A network chip inside a closed metal module gives off 0.5 W, and the main way out is through the lid above it. We need something to carry that heat across. The chip's top is a flat square of 7 × 7 mm. The lid's face is parallel to it, 7.4 × 8.4 mm, and 2.55 mm away once the lid is screwed down. That gap varies a little with casting and soldering tolerances.

Keep the temperature step below about 12 K, and don't load the chip's solder joints hard. The piece is fitted to the lid by hand before closing. The case runs at 0 to 70 °C. 200,000 a year.

A gap that varies rules out a rigid block, so this is a soft ceramic-filled silicone pad of 3 W/mK. It covers the chip exactly, 7 × 7.

Free, it is 3 mm thick, so the lid squeezes it by 0.45, or 15 %. That takes up the tolerances while the pad stays soft on the chip. Its resistance is 0.00255 / (3 × 0.000049) = 17 K/W, which makes about 9 K at 0.5 W, inside the 12 K allowed.

It is cut from sheet on a steel-rule die, with 0.5 corner radii. Its own tack holds it to the lid until the module is closed.

The part in FreeCAD (millimetres):

```python
"""Thermal pad."""

import FreeCAD as App
import Part
from FreeCAD import Vector

PHY_W = 7
PAD_T = 3

pad = Part.makeBox(PHY_W, PHY_W, PAD_T, Vector(-PHY_W / 2, -PHY_W / 2, 0))
vertical_edges = [
    e for e in pad.Edges
    if abs(e.Vertexes[0].Z - e.Vertexes[1].Z) > PAD_T / 2
]
result = pad.makeFillet(0.5, vertical_edges)

Part.show(result)
```
